Cross joists tie the two side rails of a mobile robot's deck together. One design must serve all six places.
- The rails' inner faces are 2,040 apart.
- The floor's underside is 180 above the top of the support feet, and the joist fills that height.
- Two of the joists stand on feet 240 long, centred 520 each side of the middle.
- Lengthwise beams, 180 high, butt against the joist's sides 420 each side of the middle. The front joist carries a fork in line with them: 19 kN down, 27 rearward at each.
- Two others carry a robot arm's pedestal, centred 540 to one side. Each of them gets 7 kN down and 6 kN m of tilting moment along the joist, and twice that moment in an emergency stop. Leaning lengthwise, it puts 27 kN on one instead.
- All joints are welded. The deck lives outdoors.
- Yearly need: 360.

Height and length are given, so the width and wall are what's left to choose. I take 180 x 80 x 4 hollow section in S355, sawn square at 2,040.

The pedestal sets the load. At most about 6 kN m reaches the joist, and with a section modulus of about 89,000 mm³ that is 67 MPa. An emergency stop doubles it to 134 MPa, still well inside S355, so a thicker wall would only add mass to six pieces. Leaning lengthwise gives less: 27 kN on the 600 mm between beam and rail makes 4 kN m. The fork's load passes straight through the front joist into the beams behind it.

The closed section has flat sides for the lengthwise beams and a flat top for the floor. It has no holes, so one saw setting makes all 360 and any joist fits any place.

CAD program (FreeCAD, mm):

```python
"""Joist. y runs along it from its middle; z = 0 is the ground, 716 below the top of the support feet."""

import FreeCAD as App
import Part
from FreeCAD import Vector


def both(v, centre=0):
    return centre - v, centre + v


HALF_W = 1100
FLOOR_Z, FLOOR_T, DECK_H, DECK_W = 900, 4, 180, 80
DECK_Z = (FLOOR_Z - FLOOR_T - DECK_H, FLOOR_Z - FLOOR_T)


def oblong(us, vs, r, a, b):
    """A bar along y from a to b, with its long edges rounded."""
    bar = Part.makeBox(us[1] - us[0], b - a, vs[1] - vs[0], Vector(us[0], a, vs[0]))
    return bar.makeFillet(r, [e for e in bar.Edges if e.BoundBox.YLength > 1])


def box_tube(us, vs, wall, a, b):
    """A hollow section to EN 10219."""
    outer = oblong(us, vs, 2 * wall, a, b)
    inner = oblong((us[0] + wall, us[1] - wall), (vs[0] + wall, vs[1] - wall), wall, a, b)
    return outer.cut(inner)


RAIL_INSIDE = HALF_W - DECK_W


def make_joist():
    return box_tube(both(DECK_W / 2), DECK_Z, 4, *both(RAIL_INSIDE))


result = make_joist()
Part.show(result)
```
